Prop for the overhanging left edge of a part tray on an inspection table. The tray's posts stop 65 mm short of that edge, so a hand pressing there would tip or bend it.

Origin: table surface, directly below the tray's left edge; x points under the tray.

- Tray underside at 238 mm, top at 246 mm. The tray lies on the prop and is not fastened to it.
- The table is 15 mm thick, with 6.6 mm holes at x = -48 and x = -14, reached from below.
- The feet under the tray's posts begin at x = 46.
- Load: 100 N downward at the edge.
- The tray must drop into place from above without jamming.
- One per station, 60 a year.

The load is only a downward push, so a flat upright plate does the job. It is laser cut from 12 mm 6061-T6, which leaves 3 mm of metal each side of an M6 thread in its lower edge. Two such threads, 14 mm deep, take screws from under the table.

The foot runs from x = -68 to 9, and the outer edge slopes inward to the top. The load therefore falls within the foot, and just under the tray the section is still about 33 x 12 mm. There 100 N at the ledge's tip means about 1 MPa, bending included.

The tray rests on a ledge that reaches 9 mm beneath it. Behind it the plate rises level with the tray's top, but stands 4 mm off so that the tray drops in freely. The ledge's inner corner has a 3.5 mm radius, which stays inside that gap and cannot lift the tray.

The model, in build123d:

```python
"""Tray stay."""

from functools import cache
from math import radians, tan
from typing import NamedTuple
from build123d import *

ADD, CUT = Mode.ADD, Mode.SUBTRACT
DOWN = (0, 0, -1)
REAR = (0, 1, 0)
CENTRE = [(0, 0)]
PITCH = {3: 0.5, 4: 0.7, 5: 0.8, 6: 1, 8: 1.25}
DRILL_POINT = 118
SHORT_LEAD_IN = 0.3
DOWEL_SLOT = 8
TRAY_T = 8
TRAY_H = 246
STAY_T = 12
STAY_FOOT = 68
STAY_TOP = 23
STAY_LEDGE = 9
STAY_SCREWS = (-48, -14)


class Holes(NamedTuple):
    """Like holes: their mouths, the way the drill goes, the drill, and what follows it."""
    points: list
    along: tuple
    d: float
    depth: float
    through: bool = True
    tap: float = 0
    pitch: float = 0
    ream: bool = False
    counterbore: tuple = ()
    countersink: float = 0
    slot: tuple = ()
    slot_length: float = DOWEL_SLOT

    @property
    def drill_depth(self):
        return self.depth + (3 * self.pitch + 0.5 * self.ream) * (not self.through)

    @property
    def point(self):
        return self.d / 2 / tan(radians(DRILL_POINT / 2))

    def slot_mouth(self, lead_in=0):
        with BuildSketch(Plane(self.slot, Vector(self.slot) - Vector(self.points[0]), -Vector(self.along))) as mouth:
            SlotOverall(self.slot_length + 2 * lead_in, self.d + 2 * lead_in)
        return mouth.sketch


def tapped(m, depth, points, along=DOWN, through=False, pitch=0):
    pitch = pitch or PITCH[m]
    return Holes(points, along, round(m - pitch + 0.01, 1), depth, through, tap=m, pitch=pitch)


STAY_HOLES = [tapped(6, 14, [(x, 0, STAY_T / 2) for x in STAY_SCREWS], REAR)]


def turned(*profile, mode=ADD, spots=CENTRE, on=Plane.XY):
    """A revolved outline of (diameter, z) corners, at each spot of a plane."""
    with BuildSketch(Plane.XZ) as section:
        Polygon(*[(d / 2, z) for d, z in profile], align=None)
    solid = revolve(section.sketch, Axis.Z, mode=Mode.PRIVATE)
    with Locations(*[on.location * Pos(*spot) for spot in spots]):
        add(solid, mode=mode)


def outline(points, plane=Plane.XY, r=0):
    """A sketch through corners; a third number rounds that corner, r all the others."""
    area = sum(a[0] * b[1] - a[1] * b[0] for a, b in zip(points, points[1:] + points[:1]))
    with BuildSketch(plane) as sketch:
        Polygon(*[p[:2] for p in (points if area > 0 else points[::-1])], align=None)
        for p in points:
            if radius := (p[2] if len(p) > 2 else r):
                fillet(sketch.vertices().sort_by_distance((*p[:2], 0))[0], radius)
    return sketch.sketch


def dowel_slot(h):
    extrude(h.slot_mouth(), -h.depth, mode=CUT)
    extrude(h.slot_mouth(SHORT_LEAD_IN), -SHORT_LEAD_IN, taper=45, mode=CUT)


def drill(groups):
    """Cuts holes: threads at their major diameter, blind holes with the drill's point."""
    for h in groups:
        wide = h.tap or h.d
        profile = [(wide, 0)]
        if h.counterbore:
            profile = [(h.counterbore[0], 0), (h.counterbore[0], -h.counterbore[1]), (wide, -h.counterbore[1])]
        if h.countersink:
            profile = [(h.countersink, 0), (wide, (wide - h.countersink) / 2)]
        profile.append((wide, -h.depth))
        if (h.tap or h.ream) and not h.through:
            profile += [(h.d - 0.2 * h.ream, -h.depth), (h.d - 0.2 * h.ream, -h.drill_depth)]
        profile.append((0, -h.drill_depth - h.point * (not h.through)))
        facing = Plane((0, 0, 0), z_dir=-Vector(h.along))
        turned((0, 0), *profile, mode=CUT, spots=[tuple(facing.to_local_coords(Vector(p))) for p in h.points], on=facing)
        if h.slot:
            dowel_slot(h)


@cache
def make_tray_stay():
    """Stands on its y = 0 edge; the tray's left edge lies on its ledge."""
    ledge = TRAY_H - TRAY_T
    with BuildPart() as stay:
        extrude(outline([(-STAY_FOOT, 0), (STAY_LEDGE, 0), (STAY_LEDGE, ledge), (-4, ledge, 3.5), (-4, TRAY_H), (-STAY_TOP, TRAY_H, 3)]), STAY_T)
        drill(STAY_HOLES)
    return stay.part


result = make_tray_stay()
```
